The top of our underwater vehicle's nose must come away on command, rise, and carry out a 5 mm line for a grapnel to catch. Depth is 600 m; we need 12 a year.

Datum: front of the nose plate, on the axis; x aft, z up.

- The space runs from the plate's back at x = 8 to a wall at x = 170, above a shelf at z = 91.7.
- The nose's outer radius is 117 at x = 8, 127 at 20, 141 at 45, 155 at 100 and 161 at 170.
- A 40 mm holding magnet has its face at x = 70, z = 92. It needs a 6 mm steel disc to pull on.
- Two 12 mm push-off springs at x = 70, y = ±50 stand 2 mm above that face.
- Locating cones at x = 130, y = ±104 are 16 mm wide and 5 mm high.
- The plate reaches up to z = 106. The line enters at y = 0 through a notch in its top edge, 10 mm wide and open above, and drops into a bin spanning x = 100 to 160, y = ±85.

It has to float after any time at 600 m, so I make it solid. Syntactic foam of 400 kg/m³, graded for 1,000 m, can't flood as a hollow shell could. The shape holds about 1.5 litres, which gives roughly 0.9 kg of lift with the steel disc in place.

The block is milled, the curved back first and the flat seat second. The back continues the nose's outline. The rear end stops at x = 169, 1 mm short of the wall, so that it lifts out freely. The front end has the same gap and starts at x = 9: at x = 8 it would lie right on the plate's back, where a coat of paint is enough to make it rub.

All other features open from the flat side: a 40.2 mm pocket for the disc, two spring seats 2 mm deep, and two conical seats. A groove 8 mm wide and 7 mm deep leads the line from the plate to the bin. The line's end goes up through two 7 mm holes over the bin and is knotted there.

The model, in CadQuery:

```python
"""Recovery float."""

import math

import cadquery as cq

HULL_R = 162
NOSE_X = 312
GROOVE_END = 25.5
NOSE_PLATE_T = 8
NOSE_END = NOSE_X - GROOVE_END
NOSE_SKIN = [(NOSE_PLATE_T, 117), (20, 127), (45, 141), (100, 155), (170, 161), (220, HULL_R)]
NOSE_SLOPES = [(1, 1), (1, 0)]
FLOAT_Z, FLOAT_L, KNOT_X, KNOT_Y = 92, 170, 130, 22
FLOAT_GAP = 1  # to the nose plate in front and to the wall behind
FLOAT_HOLD_X, FLOAT_SPRING_Y, FLOAT_CONES = 70, 50, [(130, -104), (130, 104)]
LINE_D = 5
LINE_GROOVE = [(NOSE_PLATE_T, 0), (110, 45)]
RELEASE_D = 40
KEEPER_T = 6
EJECTOR_D = 12
EJECTOR_IN = 2
REST_CONE = (16, 5)

FLOAT_HOLD, FLOAT_SPRINGS = [(FLOAT_HOLD_X, 0)], [(FLOAT_HOLD_X, side * FLOAT_SPRING_Y) for side in (-1, 1)]
KNOTS, EJECTOR_SEAT_D = [(KNOT_X, side * KNOT_Y) for side in (-1, 1)], EJECTOR_D + 0.5


def nose_body(curve, end):
    return (
        cq.Workplane("XY")
        .moveTo(*curve[0])
        .spline(curve[1:], tangents=NOSE_SLOPES, includeCurrent=True)
        .lineTo(end, curve[-1][1])
        .lineTo(end, 0)
        .lineTo(curve[0][0], 0)
        .close()
        .revolve(360, (0, 0, 0), (1, 0, 0))
        .rotate((0, 0, 0), (1, 0, 0), -90)
    )


KEEPER_SEAT_D, GROOVE_W, GROOVE_H = RELEASE_D + 0.2, 8, LINE_D + 2

underside = cq.Workplane("XY", origin=(0, 0, FLOAT_Z))
block = cq.Workplane("XY", origin=(NOSE_PLATE_T + FLOAT_GAP, 0, FLOAT_Z)).box(
    FLOAT_L - NOSE_PLATE_T - 2 * FLOAT_GAP, 2 * HULL_R, HULL_R, centered=(False, True, False)
)

# The locating cones of a rest
cone = cq.Solid.makeCone(REST_CONE[0] / 2, REST_CONE[0] / 2 - REST_CONE[1], REST_CONE[1])
seats = underside.pushPoints(FLOAT_CONES).eachpoint(lambda loc: cone.moved(loc), True)

(x0, y0), (x1, y1) = LINE_GROOVE
groove = (
    underside.pushPoints([((x0 + x1) / 2, (y0 + y1) / 2)])
    .slot2D(math.hypot(x1 - x0, y1 - y0) + GROOVE_W, GROOVE_W, math.degrees(math.atan2(y1 - y0, x1 - x0)))
    .extrude(GROOVE_H)
)

buoy = (
    nose_body(NOSE_SKIN, NOSE_END)
    .intersect(block)
    .cut(underside.pushPoints(KNOTS).circle((LINE_D + 2) / 2).extrude(HULL_R - FLOAT_Z))
    .cut(underside.pushPoints(FLOAT_HOLD).circle(KEEPER_SEAT_D / 2).extrude(KEEPER_T))
    .cut(underside.pushPoints(FLOAT_SPRINGS).circle(EJECTOR_SEAT_D / 2).extrude(EJECTOR_IN))
    .cut(seats)
    .cut(groove)
)

result = buoy
```
